Under a stack of circuit boards on a robot's metal deck we want an insulating, see-through floor. The lowest board hangs 10 mm above the deck, on its own standoffs 6.4 mm across their corners, which screw into the deck on a 126 × 82 mm rectangle. Four corner posts on a 174 × 98 mm rectangle, with the same centre, clamp this floor. They are 7.9 mm hexagons with M4 studs 7.5 mm long that go on into the deck.

Cables rise through two rubber grommets in the deck, with rims 26 mm across, centred 82 mm toward the front and 22 mm to the left and 20 mm to the right. Across the robot there is room for 58 mm either side of the centre. It carries no weight. We build ten a year.

A flat sheet does this job, and clear acrylic both insulates and shows the wiring. It is laser-cut from 3 mm sheet. That leaves 7 mm under the lowest board, and 4.5 mm of each stud for the deck's thread.

The plate is 188 × 110 mm, so it ends 7 mm beyond the posts' centres lengthwise, 6 mm crosswise, and stays inside the room. The post holes are 4.5 mm. The standoffs pass through 10 mm holes without touching, so the boards stand on the metal deck and not on the plastic.

For the grommets I cut two notches, 28 mm wide, in from the front edge. They clear the rims by 1 mm; closed holes of that width would break out through the edge. Between them stays a web 14 mm wide. The notches have round ends, because acrylic cracks from sharp corners.

CAD program (FreeCAD, mm):

```python
"""Cage floor."""

import FreeCAD as App
import Part
from FreeCAD import Vector

M4_CLEAR = 4.5
CAGE_PLATE = (188, 110)
CAGE_GRID = (174, 98)
CAGE_T = 3
BOARD_GRID = (126, 82)
CAGE_GROMMETS, GROMMET_LIP = [(82, 22), (82, -20)], 2
DECK_GROMMET = (19, 22)


def corners(size, x=0, y=0):
    return [(x + i * size[0] / 2, y + j * size[1] / 2) for i in (-1, 1) for j in (-1, 1)]


def rounds(points, diameter):
    """Cutters for round holes through the plate."""
    return [Part.makeCylinder(diameter / 2, CAGE_T + 2, Vector(x, y, -1)) for x, y in points]


def notch(x, y, width):
    """Cutter for a round-ended notch, open at the right edge of the plate."""
    r = width / 2
    end = CAGE_PLATE[0] / 2 + 1
    low, high = Vector(x, y - r, -1), Vector(x, y + r, -1)
    low_end, high_end = Vector(end, y - r, -1), Vector(end, y + r, -1)
    wire = Part.Wire([
        Part.Arc(high, Vector(x - r, y, -1), low).toShape(),
        Part.LineSegment(low, low_end).toShape(),
        Part.LineSegment(low_end, high_end).toShape(),
        Part.LineSegment(high_end, high).toShape(),
    ])
    return Part.Face(wire).extrude(Vector(0, 0, CAGE_T + 2))


holes = [(corners(BOARD_GRID), 10)]
notches = CAGE_GROMMETS

piece = Part.makeBox(*CAGE_PLATE, CAGE_T, Vector(-CAGE_PLATE[0] / 2, -CAGE_PLATE[1] / 2, 0))
upright = [e for e in piece.Edges if abs(e.CenterOfMass.z - CAGE_T / 2) < 1e-6]
piece = piece.makeFillet(4, upright)

cutters = rounds(corners(CAGE_GRID), M4_CLEAR)
for points, diameter in holes:
    cutters += rounds(points, diameter)
for x, y in notches:
    cutters.append(notch(x, y, DECK_GROMMET[1] + 2 * GROMMET_LIP + 2))

result = piece.cut(cutters)
Part.show(result)
```
